- Centres the rotor of a small propeller motor in two ball bearings and keeps it from lifting out. Torque goes through the cap, not the shaft.
- Datum: top face of the upper bearing; up is positive.
- Bearings: 2.5 mm wide, tops at 0 and -5.2 mm; bores 1.992 to 2.000 mm; inner races 2.8 mm outside. The upper inner race can't be supported during assembly.
- Below the lower bearing: a 0.2 mm washer, then a 0.3 mm E-clip for a 1.2 mm groove. End play 0.1 mm. A solid surface lies at -9.2 mm.
- Cap: bore 2 H7 from +1.8 to +4.0 mm; below that a 2.1 mm bore in a boss 2.8 mm across, ending at +0.6 mm.
- The propeller's 2 mm hole needs 3 to 5 mm of shaft above +4.0 mm.
- Loads: 3 N of lift, hard blows downward, 58,000 rpm, wet.
- 20,000 a year, at low cost.

Any press force on the upper race would pass through its balls, so the journal must slide. Ground to 1.99 mm js5, it is 0 to 0.012 mm loose in every bearing. The cap's seat is a press fit instead: 2.02 mm s6, 0.004 to 0.020 mm tight, with a 0.3 mm taper to lead it in.

A 2.8 mm collar, 0.6 mm thick, fills the space between boss and bearing. It stops the cap and sends blows into the inner race only. Turning it from bar would waste most of the metal. It takes just 1.1 mm of 2.1 mm wire, which one heading blow can raise, so the blank is headed. Wire of 2 mm would leave nothing to grind the 2.02 mm seat from.

Stainless steel 420 resists wet and hardens; it is ground afterwards.

The clip groove is 0.4 mm wide, and its lower wall sets the 0.1 mm play. The 0.6 mm of shaft below it sees about 1.3 MPa of shear at 3 N. The end stays 0.3 mm off the surface beneath, and the rounded tip stands 4.1 mm above the cap.

The model, in OpenSCAD:

```openscad
// Shaft. z = 0 is its lower end, 8.9 mm below the top face of the upper bearing; up is positive.

$fn = 96;

HEIGHT = 13.2;  // mounting face to propeller seat
BOSS_Z = -3.4;
SHAFT_D = 2;
SHAFT_L = 17;
SHAFT_PROUD = 4.1;
SHAFT_TIP = 0.4;
JOURNAL_D = 1.99;  // ground js5, so that it slides into every MR52ZZ bore (1.992 to 2) with no force on the balls
SHAFT_EDGE = 0.1;
SEAT_D = 2.02;  // s6 in the cap's H7 bore, 0.004 to 0.02 tight
SEAT_LEAD = 0.3;
COLLAR_D = 2.8;  // stops the cap, and bears on the upper inner race
COLLAR_T = 0.6;
GROOVE_D = 1.2;
GROOVE_LAND = 0.6;
GROOVE_W = 0.4;  // the narrowest grooving tool, where DIN 6799 has 0.34
TUBE_TOP = HEIGHT + BOSS_Z - COLLAR_T;
SHAFT_Z = HEIGHT + SHAFT_PROUD - SHAFT_L;
COLLAR_Z = TUBE_TOP - SHAFT_Z;
SEAT_END = SHAFT_L - SHAFT_PROUD;

module shaft() {
    rotate_extrude()
        polygon([
            [0, 0],
            [JOURNAL_D / 2 - SHAFT_EDGE, 0],
            [JOURNAL_D / 2, SHAFT_EDGE],
            [JOURNAL_D / 2, GROOVE_LAND],
            [GROOVE_D / 2, GROOVE_LAND],
            [GROOVE_D / 2, GROOVE_LAND + GROOVE_W],
            [JOURNAL_D / 2, GROOVE_LAND + GROOVE_W],
            [JOURNAL_D / 2, COLLAR_Z],
            [COLLAR_D / 2, COLLAR_Z],
            [COLLAR_D / 2, COLLAR_Z + COLLAR_T],
            [SEAT_D / 2, COLLAR_Z + COLLAR_T],
            [SEAT_D / 2, SEAT_END - SEAT_LEAD],
            [SHAFT_D / 2, SEAT_END],
            // rounded tip
            for (a = [0 : 5 : 90])
                [SHAFT_D / 2 - SHAFT_TIP + SHAFT_TIP * cos(a),
                 SHAFT_L - SHAFT_TIP + SHAFT_TIP * sin(a)],
            [0, SHAFT_L]
        ]);
}

shaft();
```
